Air for two soft gripper fingers passes through this part, which also closes their open ends. Datum: the sealing face, z upward, on the tool axis.

- Clamp plate below: shared four-lobed outline within 56 × 50 mm; M3 threads at (±11, ±21.5) and (±22, ±10.5) for M3 × 8 screws, 5.5 mm of each in the plate.
- Finger mouths: x = 6.5 to 14 on each side, 21.6 mm wide. Vacuum must not draw them in.
- Saddle above: web at z = 19, cheeks 30.06 mm apart along y, M3 × 8 screws at z = 12.5 through 3 mm cheeks. A 9.96 mm pilot reaches 3.5 mm down and must centre along x only. A 3 mm key at (10.6, 10.6) reaches 4 mm down.
- Supply: M5 fitting from −x, 2.5 mm bore, −60 to +100 kPa, shared equally.
- Leak-tight, light, wiped clean. 800 a year.

Every joint in the air path is a possible leak, so flange and block are one piece, milled from 6061-T6 bar and anodised. The flange is 2.5 mm thick, which leaves the M3 × 8 screws their 5.5 mm in the clamp plate. Above it stands a block of 34 × 30 × 16.5 mm.

Lands 4 mm long fill the finger mouths and hold them open under vacuum. The M5 port sits 8 mm above the flange. Its 4.2 mm tapping drill runs on to 27.5 mm as a blind gallery, and a 2.8 mm feed meets it through each land. Nothing needs plugging, and each feed is wider than the fitting's bore.

The cheeks already centre the block along y. The pilot therefore enters a slot, 10.02 mm wide along x and 10.5 mm long along y, so the two do not fight. The slot is 4 mm deep and leaves 2.4 mm of metal over the gallery. A 3.3 mm hole takes the key.

The model, in build123d:

```python
"""Air block. The cover plate's sealing face lies on z = 0."""

import functools
import math
from build123d import *

EDGE, REAM_LEAD, TAP_LEAD = 0.4, 0.3, 0.2  # broken edges and lead-ins
PITCH = {2: 0.4, 3: 0.5, 4: 0.7, 5: 0.8, 6: 1.0, 8: 1.0}  # M8 is fine
TAP_DRILL = {2: 1.6, 3: 2.5, 4: 3.3, 5: 4.2, 8: 7}
CLEAR = {2: 2.4, 3: 3.4, 4: 4.5, 5: 5.5, 6: 6.6}
FOOT_BOLT_R = 15
FOOT_BOLT_ANGLE = 135
BRACKET_WEB = 8.5
CHEEK_SCREW = (3, 8)
CHEEK_SCREW_Z = 15
BLOCK_W, BLOCK_H, BLOCK_R, BLOCK_BEVEL, BLOCK_BLEND = 34, 16.5, 5, 0.8, 1
BLOCK_D = 30
BLOCK_SEAT_DEPTH, KEY_HOLE, KEY_DEPTH = 4, 3.3, 4.6  # for the pilot and the key, which stands at FOOT_DOWEL
BLOCK_SEAT_W, BLOCK_SEAT_L = 10.02, 10.5  # the seat is a slot that points at the cheeks, so that pilot and cheeks don't fight
PLATE_L, PLATE_W, COVER_T = 56, 50, 2.5
PLATE_SIDE, PLATE_END = 32, 17  # what the slanted corners leave of the long and the short edges
SIDE_SCALLOP_R, SIDE_SCALLOP, SIDE_LOBE_R = 11, 3.5, 3
END_SCALLOP_R, END_SCALLOP, END_LOBE_R = 6, 2.5, 1.5
CLAMP_SCREW = (3, 8)
CLAMP_HOLES = [(sx * x, sy * y) for x, y in ((11, 21.5), (22, 10.5)) for sx, sy in ((1, 1), (-1, 1), (-1, -1), (1, -1))]
PORT, PORT_Z = 5, 8  # M5 air port, over the cover plate
PORT_THREAD, GALLERY_L, FEED_D, FEED_X = 4.5, 27.5, 2.8, 8.9  # the full thread of ISO 16030
PORT_TAP = PORT_THREAD + 2.5 * PITCH[PORT]  # with the tap's lead
CHEEK_TAP, CHEEK_DRILL = 6.5, 8
LAND_H = 4  # the lands keep the finger mouths open under vacuum
FINGER_GAP = 7
SIDE_LEAN = 0.1
MOUTH_DEPTH, MOUTH_HALF = 10.5, 10.8
GRIP_T, CHAMBER_FRONT_R, CHAMBER_BACK_R = 3, 3, 4  # the gripping wall is thicker in front of the chamber than at its edges
CHEEK_HOLE_Z = COVER_T + BLOCK_H + BRACKET_WEB - CHEEK_SCREW_Z  # in the air block


def polar(radius, angle):
    return radius * math.cos(math.radians(angle)), radius * math.sin(math.radians(angle))


FOOT_DOWEL_ANGLE = FOOT_BOLT_ANGLE - 90
FOOT_DOWEL = polar(FOOT_BOLT_R, FOOT_DOWEL_ANGLE)
FINGER_PLACES = [Rot(0, 0, turn) * Pos(FINGER_GAP / 2, 0, 0) for turn in (0, 180)]


def point_length(d, angle=140):
    """Length of a drill's point."""
    return d / 2 / math.tan(math.radians(angle / 2))


def hole_tool(*steps, lead=EDGE, point=False):
    """A hole down from z = 0 in steps of (diameter, depth), with its lead-in and the drill's point."""
    first, (last, depth) = steps[0][0] / 2, steps[-1]
    outline, top = [(0, 0), (first + lead, 0)], lead
    for d, end in steps:
        outline += [(d / 2, -top), (d / 2, -end)]
        top = end
    outline.append((0, -depth - point * point_length(last)))
    with BuildPart(mode=Mode.PRIVATE) as tool:
        with BuildSketch(Plane.XZ):
            Polygon(*dict.fromkeys(outline), align=None)
        revolve(axis=Axis.Z)
    return tool.part


def pilot_slot():
    with BuildSketch(mode=Mode.PRIVATE) as slot:
        SlotOverall(BLOCK_SEAT_L, BLOCK_SEAT_W, rotation=90)
    return slot.sketch


def tapped(d, depth, drilled):
    return hole_tool((d, depth), (TAP_DRILL[d], drilled), lead=TAP_LEAD, point=True)


def facing(origin, outward):
    """The place of a hole or screw on a face that looks that way."""
    return Plane(origin, z_dir=outward).location


@functools.cache
def plate_outline():
    """Four lobes with two screws each, parted by a scallop in the middle of each long and short edge; the slanted edges are straight."""
    with BuildSketch(mode=Mode.PRIVATE) as plate:
        corner = [(PLATE_L / 2, PLATE_END / 2), (PLATE_SIDE / 2, PLATE_W / 2)]
        half = corner + [(-x, y) for x, y in reversed(corner)]
        Polygon(*half, *[(-x, -y) for x, y in half], align=None)
        with GridLocations(0, PLATE_W + 2 * (SIDE_SCALLOP_R - SIDE_SCALLOP), 1, 2):
            Circle(SIDE_SCALLOP_R, mode=Mode.SUBTRACT)
        with PolarLocations(PLATE_L / 2 + END_SCALLOP_R - END_SCALLOP, 2):
            Circle(END_SCALLOP_R, mode=Mode.SUBTRACT)
        fillet([v for v in plate.vertices() if abs(v.Y) > PLATE_W / 2 - 0.01], SIDE_LOBE_R)
        fillet([v for v in plate.vertices() if abs(v.X) > PLATE_L / 2 - 0.01], END_LOBE_R)
    return plate.sketch


def finger_section(front, depth, half, front_r, back_r):
    """A section across the finger: widest at the gripping wall, its sides lean in toward a round-cornered back."""
    with BuildSketch(mode=Mode.PRIVATE) as section:
        back = half - SIDE_LEAN * (depth - front)
        Polygon((front, -half), (depth, -back), (depth, back), (front, half), align=None)
        fillet(section.vertices().group_by(Axis.X)[-1], back_r)
        fillet(section.vertices().group_by(Axis.X)[0], front_r)
    return section.sketch


def chamber_section(front, depth, half):
    """Where the chamber is shallow, its sides are all but half circles."""
    return finger_section(front, depth, half, min(CHAMBER_FRONT_R, 0.44 * (depth - front)), min(CHAMBER_BACK_R, 0.5 * (depth - front)))


@functools.cache
def mouth_outline():
    return chamber_section(GRIP_T, MOUTH_DEPTH, MOUTH_HALF)


with BuildPart() as block:
    with BuildSketch():
        add(plate_outline())
        with Locations(*CLAMP_HOLES):
            Circle(CLEAR[CLAMP_SCREW[0]] / 2, mode=Mode.SUBTRACT)
    extrude(amount=COVER_T)
    with BuildSketch(Plane.XY.offset(COVER_T)):
        RectangleRounded(BLOCK_W, BLOCK_D, BLOCK_R)
    extrude(amount=BLOCK_H)
    fillet(block.edges(Select.LAST).group_by(Axis.Z)[0], BLOCK_BLEND)
    chamfer(block.edges().group_by(Axis.Z)[-1], BLOCK_BEVEL)
    with BuildSketch(Plane.XY.offset(COVER_T + BLOCK_H)):
        add(pilot_slot())
    extrude(amount=-BLOCK_SEAT_DEPTH, mode=Mode.SUBTRACT)
    chamfer(block.edges(Select.LAST).group_by(Axis.Z)[-1], REAM_LEAD)
    with Locations((*FOOT_DOWEL, COVER_T + BLOCK_H)):
        add(hole_tool((KEY_HOLE, KEY_DEPTH), lead=REAM_LEAD, point=True), mode=Mode.SUBTRACT)
    with BuildSketch():
        with Locations(*FINGER_PLACES):
            add(mouth_outline())
    extrude(amount=-LAND_H)
    chamfer(block.edges().group_by(Axis.Z)[0], EDGE)
    # one gallery from the port, and two equal feeds down through the lands
    with Locations(facing((-BLOCK_W / 2, 0, COVER_T + PORT_Z), (-1, 0, 0))):
        add(tapped(PORT, PORT_TAP, GALLERY_L), mode=Mode.SUBTRACT)
    with Locations(*[facing((x, 0, -LAND_H), (0, 0, -1)) for x in (FEED_X, -FEED_X)]):
        add(hole_tool((FEED_D, LAND_H + COVER_T + PORT_Z), lead=TAP_LEAD, point=True), mode=Mode.SUBTRACT)
    with Locations(*[facing((0, side * BLOCK_D / 2, CHEEK_HOLE_Z), (0, side, 0)) for side in (1, -1)]):
        add(tapped(CHEEK_SCREW[0], CHEEK_TAP, CHEEK_DRILL), mode=Mode.SUBTRACT)

result = block.part
```
